Two strips of eight 0.2 ml tubes, at 9 mm pitch and about 6.1 mm across under the rim, are to be spun opposite each other in a small centrifuge, at up to 10,000 rpm. The carrier drops onto a hub with a 12 mm square (0.8 mm corners, 0.6° draft) above a cone that slopes 20° from its axis, 16.8 mm across at z 0, and is held by two sprung tabs that catch a flat face at z 12.5 and are pinched by hand. Everything, tubes included, must turn within a radius of 50 mm; the part is washed in detergent or ethanol, sometimes autoclaved at 121 °C, and 10,000 are made a year.

Strips are straight, so a tray suits them better than a round dish. A flat floor 24 mm wide carries a wing on each long side, tilted 40° so that the tubes point outward and down. At 74 mm long, the tray's corners turn at about 43 mm radius.

Each wing has eight 6.2 mm holes at 9 mm pitch, with 0.5 mm lead-ins that help all eight tubes of a strip to enter together. The holes leave 2.8 mm of plastic between them. They support the tubes only near the rim, so thin-walled strips should run slower than full speed. That falls short of the 10,000 rpm asked for: to reach it with such strips, the wings must get saddles underneath that bear the tubes' outer sides lower down, to be tried with filled strips at full speed.

The central sleeve has a conical mouth, and a square hole with 0.1 mm of play.

Glass-filled PA6 keeps the 2.5 mm wings stiff and bears the heat of an occasional autoclave cycle. Steam slowly makes it brittle, though, and how many cycles it stands is still to be tested; a carrier that has been autoclaved must be looked over before it is spun, and thrown away at the first crack. Two mould plates meet in the tilted holes, so no slides are needed.

The model, in CadQuery:

```python
"""Strip rotor."""

import math
import cadquery as cq

DRAFT = 0.6
HUB_W = 12
HUB_FOOT = 0.5
CONE_R, CONE_ANGLE, SOCKET_H = 8.4, 20, 7.5  # the seat that centres a rotor and leads it on
SEAT_H = 12.5
SQUARE_PLAY = 0.1
PLACES = 8
LEAD_IN = 0.5
STRIP_FOOT = 1.4
STRIP_L, STRIP_FLOOR, STRIP_WING, STRIP_TILT, STRIP_T = 74, 24, 11.5, 40, 2.5
STRIP_PITCH, STRIP_HOLE = 9, 6.2  # strips of eight 0.2 ml tubes


def tan(degrees):
    return math.tan(math.radians(degrees))


def mirrored(half):
    return half + [(-x, y) for x, y in reversed(half) if x]


def seat(play, height, cone_top):
    """The square that drives a rotor, on the cone that centres it."""
    square = cq.Sketch().rect(HUB_W + play, HUB_W + play).vertices().fillet(0.8)
    cone = cq.Solid.makeCone(
        CONE_R + HUB_FOOT * tan(CONE_ANGLE),
        CONE_R - cone_top * tan(CONE_ANGLE),
        HUB_FOOT + cone_top,
        pnt=cq.Vector(0, 0, -HUB_FOOT),
    )
    return cq.Workplane("XY").placeSketch(square).extrude(height, taper=DRAFT).union(cq.Workplane(obj=cone))


def rotor_sleeve(foot):
    return cq.Workplane(obj=cq.Solid.makeCone(CONE_R + foot, CONE_R + foot + 0.2, SEAT_H - 1))


def make_strip_rotor():
    c, s = math.cos(math.radians(STRIP_TILT)), math.sin(math.radians(STRIP_TILT))
    knee = (STRIP_FLOOR / 2, SEAT_H)
    tip = (knee[0] + STRIP_WING * c, knee[1] + STRIP_WING * s)
    half = [
        knee,
        tip,
        (tip[0] + STRIP_T * s, tip[1] - STRIP_T * c),
        (knee[0] + STRIP_T * tan(STRIP_TILT / 2), knee[1] - STRIP_T),
    ]
    rotor = (
        cq.Workplane("YZ")
        .polyline(mirrored(half[::-1]))
        .close()
        .extrude(STRIP_L / 2, both=True)
        .edges("|X")
        .filter(lambda e: abs(e.Center().z - SEAT_H) < 0.01)
        .fillet(1)
    )
    rotor = (
        rotor.union(rotor_sleeve(STRIP_FOOT))
        .edges("%CIRCLE")
        .filter(lambda e: abs(e.Center().z - (SEAT_H - STRIP_T)) < 0.01)
        .fillet(0.8)
    )
    rotor = rotor.cut(seat(SQUARE_PLAY, SEAT_H, SOCKET_H))

    along = STRIP_WING / 2 + 0.5
    for side in (1, -1):
        wing = cq.Plane(
            origin=(0, side * (knee[0] + along * c), knee[1] + along * s),
            xDir=(1, 0, 0),
            normal=(0, -side * s, c),
        )
        rotor = (
            rotor.copyWorkplane(cq.Workplane(wing))
            .rarray(STRIP_PITCH, 1, PLACES, 1)
            .cskHole(STRIP_HOLE, STRIP_HOLE + 2 * LEAD_IN, 90, depth=STRIP_T + 0.5)
        )
    return rotor


result = make_strip_rotor()
```
